In a robot's wrist, a splined shaft comes up a hollow neck and must turn a cross axis at 90°, one to one. A second drive passes through the middle. Distances run back from the point where the axes cross.
- Mating gear: straight bevel, 20° pressure angle, 19 teeth, module 3, 2.4 mm addendum.
- Two bearings, 40 × 68 × 15 mm, carry this piece at 82–97 and 135–150.
- Leave 1 mm ahead of the front bearing for a shim that sets the mesh.
- The driving spline is male involute, 20° pressure angle, module 0.8, 28 teeth, 86–118; behind it the shaft grows to 24.9 mm.
- The inner drive runs in two bearings, 20 × 32 × 7 mm, which this piece holds at 22.5–36.5. Its 20 mm shank reaches back to 40.
- It goes in from behind, through a 63 mm bore.
- Peak torque 33 N m, reversing.
- 1,500 a year.

One to one at 90° makes this gear the twin of its mate: 19 teeth, module 3. Over the tooth tips it is about 60 mm, so it passes the 63 mm bore.

Gear and hub are one piece, since the teeth overhang the front bearing. The force is about 33 / 0.026 = 1300 N, 63 mm ahead of that bearing's middle. On a 40 mm hub with a 28 mm bore this bends at 1300 × 63 / 4775 = 17 MPa. The hub reaches back to 152, just past the rear bearing. Its 48 mm shoulder stands at 81, which leaves the 1 mm for the shim.

The bore is 28 mm at the rear to pass the shaft, narrows to the spline from 118 to 88, and opens again for the inner drive. A 32.03 mm seat at the front takes the two small bearings in retaining compound.

The piece is turned in 16MnCr5, its spline broached and teeth milled soft. After case-hardening the seats are ground. Hardening can move the flanks by more than their play, 0.02 mm in the spline and 0.04 mm in the mesh, so the spline is then honed and the gear lapped with its mate; the two stay a pair.

CAD program (CadQuery, mm):

```python
"""J5 drive mitre."""

from math import acos, cos, degrees, pi, radians, sin, sqrt, tan
import cadquery as cq

BEARING = {6008: (40, 68, 15)}  # ISO 15
FOREARM = 1015
EDGE = 0.5  # chamfer on turned edges
SNUG = 0.01
EASY = 0.01
BONDED = 0.03
CLOSE_BACKLASH = 0.02  # of the splines, and of the mitres, whose mesh is set
SHIM = 1  # behind each mitre gear, chosen in steps of 0.02 to set its mesh
GEARBOX_X = (140, 250)
SPLINE_MODULE, SPLINE_TEETH = 0.8, 28  # involute
SPLINE_BORE = 21.1
FOREARM_LENGTH = 535
J4_OUTPUT = 38
WRIST_BACK = GEARBOX_X[1] + FOREARM_LENGTH + J4_OUTPUT - FOREARM
NECK_SHOULDER = -82
NECK_GAP = (NECK_SHOULDER - 2 * BEARING[6008][2] - WRIST_BACK - 4) / 2  # between the bearings of the overhung drive mitres, and behind them
NECK_FRONT = NECK_SHOULDER - BEARING[6008][2]  # the back faces of these two bearings
NECK_REAR = NECK_FRONT - NECK_GAP - BEARING[6008][2]
MITRE_MODULE, MITRE_ADDENDUM, MITRE_DEDENDUM = 3, 0.8, 1.1  # stub teeth with round roots, milled
MITRE_TEETH, MITRE_FRONT, MITRE_BACK = 19, 22.5, 32  # apex at the origin; front and back lie that far below it

# Steps (diameter, from, to) along Z.
OUTSIDE = [(40 + SNUG, NECK_REAR - 2, NECK_SHOULDER + SHIM), (48, NECK_SHOULDER + SHIM, -32)]
INSIDE = [(28, NECK_REAR - 2, -118), (SPLINE_BORE, -118, -88), (28, -88, -36.5), (32 + BONDED, -36.5, -22.5)]


def polar(radius, angle):
    return radius * cos(radians(angle)), radius * sin(radians(angle))


def contour(steps, way):
    """(radius, height) along turned steps, with every standing corner chamfered. way: 1 outside, -1 in a bore."""
    points = []
    for k, (d, z0, z1) in enumerate(steps):
        before, after = (way * (d - steps[n][0]) / 2 > 2 * EDGE + EASY if 0 <= n < len(steps) else True for n in (k - 1, k + 1))
        points += [(d / 2 - way * EDGE, z0), (d / 2, z0 + EDGE)] if before else [(d / 2, z0)]
        points += [(d / 2, z1 - EDGE), (d / 2 - way * EDGE, z1)] if after else [(d / 2, z1)]
    return points


def half_tooth(module, teeth, radius, thinned):
    """Half the angle that an involute tooth fills at this radius, in degrees."""
    pressure = radians(20)
    roll = acos(min(module * teeth / 2 * cos(pressure) / radius, 1))
    return degrees((pi * module / 2 - thinned) / (module * teeth) + tan(pressure) - pressure - tan(roll) + roll)


def spline_slot(z0, z1):
    """One slot of the splined bore on +X, from the root circle outward."""
    radius = SPLINE_MODULE * SPLINE_TEETH / 2
    root = radius - 1.25 * SPLINE_MODULE
    foot = max(root, radius * cos(radians(20)))
    tip = radius + 1.05 * SPLINE_MODULE
    sides = [(r, half_tooth(SPLINE_MODULE, SPLINE_TEETH, r, 0)) for r in (foot, radius, tip)]
    left, right = ([polar(r, side * a) for r, a in sides] for side in (1, -1))
    return (
        cq.Workplane("XY", origin=(0, 0, z0))
        .moveTo(*polar(root, sides[0][1]))
        .lineTo(*left[0])
        .threePointArc(left[1], left[2])
        .threePointArc((tip, 0), right[2])
        .threePointArc(right[1], right[0])
        .lineTo(*polar(root, -sides[0][1]))
        .close()
        .extrude(z1 - z0)
        .val()
    )


def mitre_gap():
    """The gap on +X, drawn at the heel (Tredgold's equivalent spur gear) and tapering to the apex."""
    teeth = MITRE_TEETH * sqrt(2)
    radius = MITRE_MODULE * teeth / 2
    side_of_gap = [polar(r, 180 / teeth - half_tooth(MITRE_MODULE, teeth, r, CLOSE_BACKLASH))
                   for r in (radius + k * MITRE_MODULE for k in (MITRE_ADDENDUM + 0.1, 0.1, -0.6))]
    left, right = ([(x - radius, side * y) for x, y in side_of_gap] for side in (1, -1))
    heel = (
        cq.Workplane(cq.Plane(origin=(pitch_radius, 0, -pitch_radius), xDir=(1, 0, 1), normal=(-1, 0, 1)))
        .moveTo(*left[0])
        .threePointArc(left[1], left[2])
        .threePointArc((-MITRE_DEDENDUM * MITRE_MODULE, 0), right[2])
        .threePointArc(right[1], right[0])
        .close()
        .val()
    )
    return cq.Solid.makeLoft([heel.scale(f) for f in (0.55, 1.1)], True)


def around(tool, count, phase):
    """Copies of a tool, evenly spaced about Z."""
    return cq.Workplane("XY").polarArray(0, phase, 360, count).eachpoint(lambda loc: tool.moved(loc))


pitch_radius = MITRE_MODULE * MITRE_TEETH / 2
tip_x = pitch_radius + MITRE_ADDENDUM * MITRE_MODULE / sqrt(2)
tip_z = -pitch_radius + MITRE_ADDENDUM * MITRE_MODULE / sqrt(2)

# The turned blank: shank, back cone, face cone.
blank = [
    *contour(OUTSIDE, 1)[:-2],
    (OUTSIDE[-1][0] / 2, -MITRE_BACK),
    (tip_x - tip_z - MITRE_BACK, -MITRE_BACK),
    (tip_x, tip_z),
    (-tip_x / tip_z * MITRE_FRONT, -MITRE_FRONT),
]
piece = (
    cq.Workplane("XZ")
    .polyline(blank + contour(INSIDE, -1)[::-1])
    .close()
    .revolve(360, (0, 0, 0), (0, 1, 0))
)

piece = piece.cut(around(mitre_gap(), MITRE_TEETH, 180 / MITRE_TEETH))
piece = piece.cut(around(spline_slot(*min(INSIDE)[1:]), SPLINE_TEETH, 0))

result = piece
```
